- Sprung base carrying a record player's turntable, drive and tonearm.
- Datum: spindle axis, top face; x backward, y left, mm.
- Spindle: shank drawn as 6.08, knurled to bite 0.3 into the plastic; collar underside z −10. Platter: 200 across, rim z 1.5.
- Spring mounts: (0, 30), (84, −84), (−30, −125), through 7 mm grommets to z −18.5.
- Deck below: top z −9, 6 thick, 30 mm hole about the spindle axis; also open under the motor, arm post, cue plunger, trip switch and switch board.
- Motor: ears 48 apart about (0, −89), 6 mm grommets.
- Arm post: journal narrowing from 9.1 to 8.7 at (97, −163), seat z 13; arm axis z 25.
- Cue plunger: 4.9, at (63, −163). Lever pin: 3, at (63, −178), z 5.
- Arm rest: x −34; clip pivot (−34, −170.6).
- Parked singles adapter: (80, −102).
- Trip switch: (75.8, −141.8), z −8. Switch board: (−2, −167), z −9.
- Load: jolts of three times the carried weight.
- Room: x ±118, y −195 to 100.
- 200,000 yearly.

So many positions relative to one axis are best held by one mould, so everything grows out of a single ABS plate. It is 2 mm thick, stiffened by a 6 mm skirt and 1.2 mm ribs below.

The spindle's seat sits at the bottom of a well 10 mm deep and 18 mm wide. The shank is pressed in for its full 10 mm. The well gives the platter's bearing length without raising the platter.

Drafted posts reach down through the grommets to the mounts and motor, cored for screws. A 13 mm tower, its bore narrowing from 9.4 to 9 mm, guides the arm post over 19 mm, and a lug beside it can end the arm's swing. The cue guide is moulded small and reamed to 5 mm, because a fluid-damped fit of 0.1 mm is finer than I would trust to moulding. A side pin forms the lever's cross hole. The arm's cradle, the clip's spigot and the adapter's peg stand on top, all drafted upward.

The model, in FreeCAD:

```python
"""Chassis."""

import FreeCAD as App
import Part
from FreeCAD import Vector
from math import cos, radians, sin, tan

CASE_D = 255
BASE_H = 67
FOOT_H = 6
SEAM = FOOT_H + BASE_H
PLAY = 0.2
DECK_T = 6
DECK_Z = SEAM - 6
SWITCH_AT = (-2, -167)
SWITCH_Z = -9
SWITCH_ROW = 12
SPEED_X, AUTO_X, SLIDER, SLIDER_STEP, SLOT_PLAY = 15, -13, 3, 2, 1.2
TRIMMERS = [(8, 3), (16, 3), (24, 3)]
PLASTIC = 2
RIB = 1.2
RIB_H = 3
DRAFT = 1
LEAST_DRAFT = 0.6
BOSS_D, PILOT, SMALL_BOSS_D, SMALL_PILOT = 6, 2.3, 4.8, 1.7
GROMMET_LIP = 2.5
GREASE_PLAY = 0.1
MARK = (5, 1, 0.8)
PIN_TIGHT = 0.02
CHASSIS_Z = SEAM + 3
SKIRT = 6
CHASSIS = [(-42, -190), (114, -190), (114, -62), (42, 6), (30, 78), (-30, 78), (-42, 6)]
CROSS_RIBS, LONG_RIBS = (40, 0, -30, -60, -116), [(-16, 10), (16, 10), (40, -120)]
MOUNTS = [(0, 30), (84, -84), (-30, -125)]
FLOAT = 1
MOUNT_LOW = DECK_Z - DECK_T - GROMMET_LIP - CHASSIS_Z
MOUNT_END = MOUNT_LOW - FLOAT
WELL = 10
WELL_D = 18
SHANK_D = 6
SHANK_L = 10
RECORD_HOLE = 7.24
PLATTER_D = 200
MOTOR_AT = (0, -89)
MOTOR_EARS = 48
HANGER = 8
ADAPTER_AT = (80, -102)
ADAPTER_H = 7
ADAPTER_PEG = 4
PIVOT = (97, -163)
ARM_Z = 25
TUBE_D = 6
LEAD_HOLE = 4
TOWER_H = 13
POST_D = 9
LUG_R, LUG_WAY, LUG_D, LUG_H, LEAD_R, LEAD_WAY = 15, 270, 4.5, 4.5, 10.5, 220
REST_X, REST_OFF, REST_D, REST_H, RING_GAP, ARM_CLIP_W, CLIP_STOP_D = -34, 7.6, 9, 27.2, 1.15, 8, 2.4
CLIP_STOP = Vector((ARM_CLIP_W + CLIP_STOP_D) / 2, 2.5, 0)
CUE_R = 34
CUE_SIDE = 15
CUE_Z = 5
CUE_CAM = 3.5
CUE_BLADE = 4
CUE_PIN = 3
CUE_LUGS = 7
BAR_Z = 14
PEG_OFF = 7
PEG_D = 3
GUIDE_D = 8.5
PLUNGER_D = 5 - GREASE_PLAY
TRIP_WAY = 135
TRIP_R = 22
TRIP_SCREWS = 7
TRIP_BACK = 8
CLIP_Z = REST_H + RING_GAP
CUE_AT, REST_AT = (PIVOT[0] - CUE_R, PIVOT[1]), (REST_X, PIVOT[1] - REST_OFF)
CUE = (CUE_AT[0], CUE_AT[1] - CUE_SIDE, CUE_Z)
TRIP = App.Placement(Vector(PIVOT[0], PIVOT[1], 0), App.Rotation(Vector(0, 0, 1), TRIP_WAY))
CENTRE = [(0, 0)]


def pair(pitch, middle=0):
    return [middle - pitch / 2, middle + pitch / 2]


def boss(places, d, root, tip, draft=DRAFT):
    """Drafted round bosses or cored holes, d across at the tip."""
    height = abs(tip - root)
    return [
        Part.makeCone(
            d / 2 + height * tan(radians(draft)), d / 2, height, Vector(p[0], p[1], root), Vector(0, 0, tip - root)
        )
        for p in places
    ]


def bore(places, d, low, high):
    return [Part.makeCylinder(d / 2, high - low, Vector(p[0], p[1], low)) for p in places]


def block(x, y, low, width, length, height):
    """Upright box centred on x, y."""
    return Part.makeBox(width, length, height, Vector(x - width / 2, y - length / 2, low))


def drafted_block(x, y, width, length, height):
    """Drafted block standing on the top face, width by length at its foot."""
    inset = height * tan(radians(DRAFT))
    w, l = width / 2, length / 2
    wedge = Part.makeWedge(-w, 0, -l, -l + inset, -w + inset, w, height, l, l - inset, w - inset)
    return wedge.rotated(Vector(0, 0, 0), Vector(1, 0, 0), 90).translated(Vector(x, y, 0))


def drafted_slot(start, end, d, height, draft=DRAFT):
    """Drafted bar with round ends standing on the top face, d wide at its foot."""
    along = (end - start).normalize()
    side = Vector(-along.y, along.x, 0)
    sections = []
    for z, r in ((0, d / 2), (height, d / 2 - height * tan(radians(draft)))):
        a, b = start + Vector(0, 0, z), end + Vector(0, 0, z)
        sections.append(
            Part.Wire(
                [
                    Part.LineSegment(a - side * r, b - side * r).toShape(),
                    Part.Arc(b - side * r, b + along * r, b + side * r).toShape(),
                    Part.LineSegment(b + side * r, a + side * r).toShape(),
                    Part.Arc(a + side * r, a - along * r, a - side * r).toShape(),
                ]
            )
        )
    return Part.makeLoft(sections, True, True)


def polar(radius, angle):
    return radius * cos(radians(angle)), radius * sin(radians(angle))


MOTOR_BOSSES = [(x, MOTOR_AT[1]) for x in pair(MOTOR_EARS, MOTOR_AT[0])]
TRIP_BOSSES = [TRIP.multVec(Vector(TRIP_R + TRIP_BACK, y, 0)) for y in pair(TRIP_SCREWS)]
BOARD_BOSSES = [(SWITCH_AT[0], y) for y in pair(2 * SWITCH_ROW, SWITCH_AT[1])]
GUIDE_AT = (CUE_AT[0], CUE_AT[1] + PEG_OFF)
WIRE_AT = Vector(*PIVOT) + Vector(*polar(LEAD_R, LEAD_WAY - 15))


def chassis_outline(z, inset=0, narrowing=0):
    """Rounded outline at height z; narrowing moves it inwards about the same corner centres."""
    points = [Vector(x, y, 0) for x, y in CHASSIS]
    arcs = []
    for i, corner in enumerate(points):
        before = (corner - points[i - 1]).normalize()
        after = (points[(i + 1) % len(points)] - corner).normalize()
        n1, n2 = Vector(-before.y, before.x, 0), Vector(-after.y, after.x, 0)
        # negative radius at the hollow corner
        radius = 6 - inset if before.cross(after).z > 0 else inset - 6
        centre = corner + (n1 + n2) * ((inset + radius) / (1 + n1.dot(n2))) + Vector(0, 0, z)
        reach = radius - narrowing
        middle = (n1 + n2).normalize()
        arcs.append((centre - n1 * reach, centre - middle * reach, centre - n2 * reach))
    edges = []
    for i, arc in enumerate(arcs):
        edges.append(Part.LineSegment(arcs[i - 1][2], arc[0]).toShape())
        edges.append(Part.Arc(*arc).toShape())
    return Part.Wire(edges)


def drafted_chassis(height, inset=0):
    low = chassis_outline(-SKIRT, inset)
    high = chassis_outline(height - SKIRT, inset, height * tan(radians(DRAFT)))
    return Part.makeLoft([low, high], True, True)


under = -PLASTIC
chassis = drafted_chassis(SKIRT)
chassis = chassis.makeFillet(1.5, [e for e in chassis.Edges if e.BoundBox.ZMin > -0.1])
chassis = chassis.cut(drafted_chassis(SKIRT - PLASTIC, PLASTIC))

# ribs
rib_z = under - RIB_H
cross_ribs = [block(0, y, rib_z, CASE_D, RIB, RIB_H) for y in CROSS_RIBS]
long_ribs = [block(x, y, rib_z, RIB, 140, RIB_H) for x, y in LONG_RIBS]
rib_limit = Part.Face(chassis_outline(rib_z, 1)).extrude(Vector(0, 0, RIB_H))
ribs = cross_ribs[0].fuse(cross_ribs[1:] + long_ribs).common(rib_limit)
chassis = chassis.fuse(ribs).removeSplitter()

# bearing well and spindle seat
chassis = chassis.fuse(boss(CENTRE, WELL_D + 2 * PLASTIC, under, -WELL - PLASTIC))
chassis = chassis.fuse(boss(CENTRE, 11, -WELL, -WELL - SHANK_L))
chassis = chassis.cut(boss(CENTRE, WELL_D, 0, -WELL))
chassis = chassis.cut(bore(CENTRE, SHANK_D, -WELL - SHANK_L, 0))

# posts for the mounts, motor, switch board and trip switch
for places, tip, floor in ((MOUNTS, MOUNT_END, under), (MOTOR_BOSSES, -HANGER, 0), (BOARD_BOSSES, SWITCH_Z, under)):
    chassis = chassis.fuse(boss(places, BOSS_D, under, tip, LEAST_DRAFT))
    chassis = chassis.cut(boss(places, PILOT - 0.2, tip, floor, LEAST_DRAFT))
chassis = chassis.fuse(boss(TRIP_BOSSES, SMALL_BOSS_D, under, -HANGER))
chassis = chassis.cut(bore(TRIP_BOSSES, SMALL_PILOT, -HANGER, under))
chassis = chassis.cut(bore([MOTOR_AT], 11, under, 0))
# mark in line with the pulley
chassis = chassis.cut(
    block(MOTOR_AT[0], -PLATTER_D / 2 - MARK[0], -MARK[2] / 2, MARK[1], MARK[0], MARK[2])
)

# arm tower, and the lug that ends the swing
chassis = chassis.fuse(boss([PIVOT], POST_D + 2 * PLASTIC, 0, TOWER_H))
chassis = chassis.fuse(boss([PIVOT], POST_D + 2 * PLASTIC, under, -SKIRT))
chassis = chassis.cut(boss([PIVOT], POST_D, TOWER_H, -SKIRT, LEAST_DRAFT))
chassis = chassis.fuse(boss([Vector(*PIVOT) + Vector(*polar(LUG_R, LUG_WAY))], LUG_D, 0, LUG_H))
chassis = chassis.cut(bore([WIRE_AT], LEAD_HOLE, under, 0))

# cue guide, and the lugs of the cue lever
guide = drafted_slot(Vector(*CUE_AT), Vector(*GUIDE_AT), GUIDE_D, BAR_Z - 1)
cue_lugs = [
    drafted_block(CUE[0], CUE[1] + y, 8, 2.7, CUE_Z + 3.5) for y in (CUE_CAM + 1.5, -CUE_BLADE - 1.5)
]
chassis = chassis.fuse(guide)
chassis = chassis.fuse(boss([CUE_AT], GUIDE_D, under, -SKIRT))
chassis = chassis.cut(bore([CUE_AT], PLUNGER_D + GREASE_PLAY, -SKIRT, BAR_Z))
chassis = chassis.cut(boss([GUIDE_AT], PEG_D, BAR_Z - 1, under, LEAST_DRAFT))
chassis = chassis.fuse(cue_lugs)
chassis = chassis.cut(
    Part.makeCylinder(
        (CUE_PIN - PIN_TIGHT) / 2, 2 * CUE_LUGS, Vector(CUE[0], CUE[1] - CUE_LUGS, CUE[2]), Vector(0, 1, 0)
    )
)

# arm rest: a post with a spigot and a stop for the clip, and a cradle beside it
stop_at = Vector(*REST_AT) + CLIP_STOP
stop_web = drafted_slot(
    Vector(*REST_AT) + CLIP_STOP * 0.5, stop_at, CLIP_STOP_D + 0.8, REST_H - 1, LEAST_DRAFT
)
cradle = drafted_block(REST_X, PIVOT[1] + 0.5, 2.8, 11, ARM_Z - 1)
chassis = chassis.fuse(boss([REST_AT], REST_D, 0, REST_H))
chassis = chassis.fuse(boss([REST_AT], SMALL_BOSS_D, REST_H, CLIP_Z + PLASTIC, LEAST_DRAFT))
chassis = chassis.fuse(stop_web)
chassis = chassis.fuse(boss([stop_at], CLIP_STOP_D - 0.05, REST_H - 1, CLIP_Z + PLASTIC, LEAST_DRAFT))
chassis = chassis.fuse(cradle)
chassis = chassis.cut(Part.makeCylinder(TUBE_D / 2, 6, Vector(REST_X - 3, PIVOT[1], ARM_Z), Vector(1, 0, 0)))
chassis = chassis.cut(boss([REST_AT], REST_D - 2 * PLASTIC, under, CLIP_Z - 7))
chassis = chassis.cut(bore([REST_AT], SMALL_PILOT, CLIP_Z - 5, CLIP_Z + PLASTIC))

# peg for the singles adapter, with a spigot for the O-ring that grips it
chassis = chassis.fuse(boss([ADAPTER_AT], RECORD_HOLE - 2 * PLAY, 0, ADAPTER_PEG))
chassis = chassis.fuse(boss([ADAPTER_AT], SMALL_BOSS_D, ADAPTER_PEG, ADAPTER_PEG + PLASTIC, LEAST_DRAFT))
chassis = chassis.cut(bore([ADAPTER_AT], SMALL_PILOT, under, ADAPTER_H))

# slots of the slide switches, holes over the speed trimmers
for x, steps in ((SPEED_X, 2), (AUTO_X, 1)):
    chassis = chassis.cut(
        block(
            SWITCH_AT[0] + x,
            SWITCH_AT[1] - SWITCH_ROW,
            SWITCH_Z - 10,
            SLIDER + steps * SLIDER_STEP + SLOT_PLAY,
            SLIDER + SLOT_PLAY,
            20,
        )
    )
chassis = chassis.cut(bore([(SWITCH_AT[0] + x, SWITCH_AT[1] - y) for x, y in TRIMMERS], 4, SWITCH_Z, 0))

result = chassis.removeSplitter()
Part.show(result)
```
